A delivery robot's 3 kg battery, 124 mm wide, 236 mm long and 56 mm high, needs a tray that locates it sideways and lets it slide out backward. Measured from the point under the pack's middle, level with the supports: two steel bridges offer flat tops from 107 to 168 mm ahead and behind, each with M4 threads 24 mm to both sides at 135 mm. The pack runs on two plastic strips of 24 × 230 × 3 mm, centred 45 mm to each side, and has a foam pad of 76 × 30 × 6 mm against each flank, with the pad's middle 21 mm above the tray's floor. At each end a steel strap stands on the tray's floor, under the same M4 screws, and keeps the pack from sliding out or lifting; the robot's rear skirt and rear panel, which stand behind the pack, and then the rear strap come off to free it. Knocks reach 3 g, so 90 N sideways. Neighbours leave 75 mm to each side. 1,200 a year, indoors.

The pack is longer than the 214 mm gap between the bridges, so its ends are carried directly and the floor hardly bends. Thin sheet is enough: 1.5 mm DC01, laser cut and bent.

The floor is 286 mm long, to reach past the threads, and has four 5.5 mm holes for M4 screws, with play for the bridges' tolerances. Between the runners a 54 × 200 mm window takes out about 0.13 kg.

Two side walls stand 136 mm apart inside: the pack plus a 6 mm pad on each flank. They are only 90 mm long, just more than the pads, and 39 mm high. A sideways knock of 90 N at 21 mm gives 1.9 N m. Over 90 × 1.5²/6 = 34 mm³ that is 56 MPa, which the steel takes. The upper corners are rounded to 5 mm, where hands and the pack pass.

Both ends stay open, so with the rear skirt, rear panel and rear strap off nothing blocks the pack's way out. Zinc plating protects the sheet.

The part in FreeCAD (millimetres):

```python
"""Battery cradle. Lies on the two steel bridges. With the rear skirt, rear panel and rear strap off, the battery slides out backward."""

import FreeCAD as App
import Part
from FreeCAD import Vector

BATTERY = (124, 236, 56)
PAD_T = 6
CRADLE_T = 1.5
STRAP_SCREWS = (24, 135)
CLEAR = {3: 3.4, 4: 4.5, 5: 5.5, 6: 6.6, 10: 11}
SIDES = (-1, 1)


def pair(x, *ys):
    return [(s * x, y) for y in ys for s in SIDES]


def four(x, y, about=(0, 0)):
    return [(about[0] + u, about[1] + v) for u, v in pair(x, -y, y)]


def holes(points, d, reach=6):
    """Holes that reach so far to each side of the plane."""
    return [Part.makeCylinder(d / 2, 2 * reach, Vector(x, y, -reach)) for x, y in points]


def block(x, y, z):
    """A box between the given ends."""
    size = [abs(b - a) for a, b in (x, y, z)]
    return Part.makeBox(*size, Vector(min(x), min(y), min(z)))


def rounded(size, r, height):
    box = block((-size[0] / 2, size[0] / 2), (-size[1] / 2, size[1] / 2), (0, height))
    upright = [e for e in box.Edges if abs(e.CenterOfMass.z - height / 2) < 1e-4]
    return box.makeFillet(r, upright)


def trough(x, y, z, r):
    """A block from -x to x and -y to y, with its two long bottom edges rounded."""
    box = block((-x, x), (-y, y), z)
    bottom = [e for e in box.Edges
              if abs(e.CenterOfMass.z - z[0]) < 1e-4 and abs(e.CenterOfMass.y) < 1e-4]
    return box.makeFillet(r, bottom)


side, end = BATTERY[0] / 2 + PAD_T + CRADLE_T / 2, STRAP_SCREWS[1] + 8

# Sheet bent to an inside radius of one thickness
cradle = trough(side + CRADLE_T / 2, end, (0, 39), 2 * CRADLE_T)
cradle = cradle.cut(trough(side - CRADLE_T / 2, end, (CRADLE_T, 50), CRADLE_T))

for u, v in four(1, 1):
    cradle = cradle.cut(block((u * (side - 4), u * (side + 4)), (v * 45, v * (end + 1)), (-1, 40)))
cradle = cradle.removeSplitter()

# Upper corners of the side walls
corners = [e for e in cradle.Edges
           if abs(e.CenterOfMass.z - 39) < 1e-4 and abs(abs(e.CenterOfMass.y) - 45) < 1e-4]
cradle = cradle.makeFillet(5, corners)

cradle = cradle.cut(rounded((54, 200), 10, CRADLE_T))
for hole in holes(four(*STRAP_SCREWS), CLEAR[5]):
    cradle = cradle.cut(hole)

result = cradle
Part.show(result)
```
